- Two jobs at the foot of a robot's lift screw: clamp the outer rings of its bearing pair, and hold the bumper that stops the lift at the bottom.
- Datum: the pair's upper face, on the screw's axis; z up.
- Bearings: outer rings 37 across. Touch nothing inside 32 mm on that face.
- Motor nose: 52 across, 0.2 to 0.7 below the datum, with four M3 threads, 7 deep, on a 45 circle.
- Screw: a 24 mm collar turns up to z 8; above it the screw is 20 across.
- Bumper: a urethane sleeve, 25 inside, 35 outside, 35 long. It must stand still, clear of the screw, with its top at z 48.3, where the ball nut meets it.
- Room: screw heads begin 28 from the axis.
- Load: 540 N upward from the bearings.
- 1,200 a year.

The bumper's top is fixed at 48.3 mm and it is 35 mm long, so its seat lies at 13.3 mm. The cap grows a hub to that height, with a 6 mm deep socket above it. The socket is 34 mm across and grips the 35 mm sleeve by its own squeeze.

At the bottom a 33 mm relief, 1.5 mm deep, opens to 33.8 mm at its lead-in. The outer races have a 0.3 mm chamfer, so only a 1.3 mm wide ring bears on them. The 26 mm bore clears the turning collar by 1 mm all round.

The flange is 51.5 mm across and 4 mm thick. It never touches the nose, so the screws bend it across the gap. That is why I use steel: free-cutting bar, turned, drilled in a jig and blackened. The 540 N comes to 135 N on each M3 screw.

The hub is 38.5 mm across, which leaves 0.5 mm beside the 5.5 mm screw heads.

CAD program (FreeCAD, mm):

```python
"""Thrust cap. Clamps the outer rings of the screw's bearings, and holds the lower bumper."""

import math
import FreeCAD as App
import Part
from FreeCAD import Vector

STROKE = 200
OVERTRAVEL = 4
SQUEEZE = 0.97  # bumpers and the gland's seal grip by 3% of their diameter
SPOT = 1.5
NIP = 0.7  # a matched pair of outer rings, up to 0.5 under its width, still stands proud of its seat, so that the cap clamps it
EDGE = 0.4  # lead-in on bores, spigots and shaft ends
CLEAR = {3: 3.4}
OUTER_ARM_HIGH = 351
OUTER_ARM_WALL = 10
ARM_CEILING = OUTER_ARM_HIGH - OUTER_ARM_WALL

M3_NOSE_D = 52
M3_NOSE = OUTER_ARM_WALL - SPOT
M3_FRONT_Z = -M3_NOSE - NIP

THRUST_CAP_T = 4
THRUST_CAP_RELIEF = 33
THRUST_CAP_BORE = 26
THRUST_CAP_HUB = 38.5
THRUST_CAP_SCREW_R = 22.5

BALL_SCREW_NUT_Z = 604

# stands still in the thrust cap, clear of the screw
BUMPER_D = 35
BUMPER_H = 35
BUMPER_SEAT_DEPTH = 6
BUMPER_TOP = BALL_SCREW_NUT_Z - STROKE - OVERTRAVEL


def polar(r, angle):
    return r * math.cos(math.radians(angle)), r * math.sin(math.radians(angle))


def circle(r, count):
    return [polar(r, 360 * k / count) for k in range(count)]


def stepped(z, steps, inside=False, edge=EDGE):
    """Points (r, z) of an outside or a bore from z upward. Steps are (diameter, where it ends); standing edges get a lead-in."""
    points, way = [], 1 if inside else -1
    for k, (d, end) in enumerate(steps):
        r, ends = d / 2, []
        for other in (k - 1, k + 1):
            rise = way * (steps[other][0] - d) / 2 if 0 <= other < len(steps) else math.inf
            ends.append(min(edge, rise / 2) if rise > 0.4 else 0)
        points += [(r + way * ends[0], z), (r, z + ends[0])] if ends[0] else [(r, z)]
        points += [(r, end - ends[1]), (r + way * ends[1], end)] if ends[1] else [(r, end)]
        z = end
    return points


def spin(points):
    """Revolves a half section of points (r, z)."""
    section = Part.makePolygon([Vector(r, 0, z) for r, z in points + points[:1]])
    return Part.Face(section).revolve(Vector(0, 0, 0), Vector(0, 0, 1), 360)


LIFT_FLANGE = ARM_CEILING + SPOT  # the height of the J3 motor's flange
BUMPER_SEAT = BUMPER_TOP - BUMPER_H - LIFT_FLANGE + M3_FRONT_Z
CAP_TOP = BUMPER_SEAT + BUMPER_SEAT_DEPTH

outside = stepped(0, [(M3_NOSE_D - 0.5, THRUST_CAP_T), (THRUST_CAP_HUB, CAP_TOP)])
bore = stepped(0, [(THRUST_CAP_RELIEF, 1.5), (THRUST_CAP_BORE, BUMPER_SEAT), (round(SQUEEZE * BUMPER_D), CAP_TOP)], inside=True)

cap = spin(outside + bore[::-1])
screws = [Part.makeCylinder(CLEAR[3] / 2, THRUST_CAP_T + 1, Vector(x, y, -0.5)) for x, y in circle(THRUST_CAP_SCREW_R, 4)]
cap = cap.cut(screws)

result = cap
Part.show(result)
```
